Inside a welding robot's elbow, a hollow drive shaft spins at up to 2,500 rpm around the welding hose. Something must stand still between them.

Datum: the rear cover's outer face, on the shaft's axis; lengths run forward. The cover has a 50.5 mm hole and four M4 threads on a 64 mm circle. The spinning bore is 52 mm, from about 20 to 145 mm. Then comes the slowly turning forearm hub with a 50.5 mm bore, and in it a lip seal for a 50 mm shaft, between 179 and 184 mm.

Through the middle go a 32 mm hose pack and two 7 mm motor leads. The leads must not lie loose against the hose's path. They carry round plugs 19 mm across, already fitted, and are installed before the hose. The hose slides a little as the arm moves. 400 a year.

A hose that slides, and leads that must not chafe, suggest acetal: slippery, and easily turned from bar. The outside is 50 mm, which leaves 1 mm to the spinning bore and gives the lip seal its running surface. The tube ends at 192 mm, past the seal. A 76 x 5 mm flange screws it to the cover so that it cannot turn.

The hose gets a 36 mm channel, set 5 mm off centre. That leaves a 2 mm wall on one side and room on the other for the leads: two 9.5 mm holes, joined by a slot that also opens into the hose channel.

The opening solves the plug problem. A 19 mm plug cannot pass a lead's hole, but it passes the empty hose channel. The lead is then laid aside into its own, and the hose shuts it in. The holes are drilled, the leads' from both ends because they are long and thin, and the webs between them are broached out.

At the front the leads bend and twist over the edges of their holes and the slot whenever the forearm turns, and on square edges they would chafe. So these edges and the hose channel's are rounded to 0.6 mm at both ends; beside the outer chamfer, that still leaves 0.8 mm of the 2 mm wall at the front face.

The model, in CadQuery:

```python
"""Guide tube. Stands still with the elbow; the forearm hub turns on its front end. The hose pack has one channel and the wrist leads another, and the leads twist in the forearm tube."""

import cadquery as cq

LEAD_IN = 0.6
CLEARANCE = {3: 3.4, 4: 4.5, 5: 5.5, 6: 6.6, 8: 9, 10: 11, 12: 13.5, 16: 18}
CASE_REAR = 60
COVER_4 = 8
BELT_4_ANGLE = -48
TUBE_REAR = 240
GUIDE_D = 50
GUIDE_FLANGE = (76, 5)  # outside diameter and width
GUIDE_END = TUBE_REAR + 4
GUIDE_HOSE = (5, 36)  # place and diameter of the hose pack's channel
GUIDE_LEADS, GUIDE_LEAD = [(-17.25, -6), (-17.25, 6)], 9.5
GUIDE_SLOT = (11, 15, -15.5)  # size in x and y, and place
GUIDE_SCREWS = (4, 64, BELT_4_ANGLE + 45)  # size, circle and first angle

outside, width = GUIDE_FLANGE
rear, front = -width, GUIDE_END - CASE_REAR + COVER_4

flange = cq.Workplane("XY").circle(outside / 2).extrude(rear).faces("<Z").edges().chamfer(1)
barrel = cq.Workplane("XY").circle(GUIDE_D / 2).extrude(front).faces(">Z").edges().chamfer(LEAD_IN)
tube = flange.union(barrel)

channels = cq.Workplane("XY", origin=(0, 0, rear))
hose = channels.center(GUIDE_HOSE[0], 0).circle(GUIDE_HOSE[1] / 2).extrude(front - rear)
leads = channels.pushPoints(GUIDE_LEADS).circle(GUIDE_LEAD / 2).extrude(front - rear)
slot = channels.center(GUIDE_SLOT[2], 0).rect(GUIDE_SLOT[0], GUIDE_SLOT[1]).extrude(front - rear)
tube = tube.cut(hose).cut(leads).cut(slot)

for end in ("<Z", ">Z"):  # the channels' edges are rounded at both ends, as the leads bend and twist over them
    rim = tube.faces(end).val().innerWires()[0]
    tube = tube.newObject(rim.Edges()).fillet(LEAD_IN)

# The clearance holes for the flange's screws
size, circle, start = GUIDE_SCREWS
screws = (
    cq.Workplane("XY", origin=(0, 0, rear))
    .polarArray(circle / 2, start, 360, 4)
    .circle(CLEARANCE[size] / 2)
    .extrude(width + 0.5)
)
result = tube.cut(screws)
```
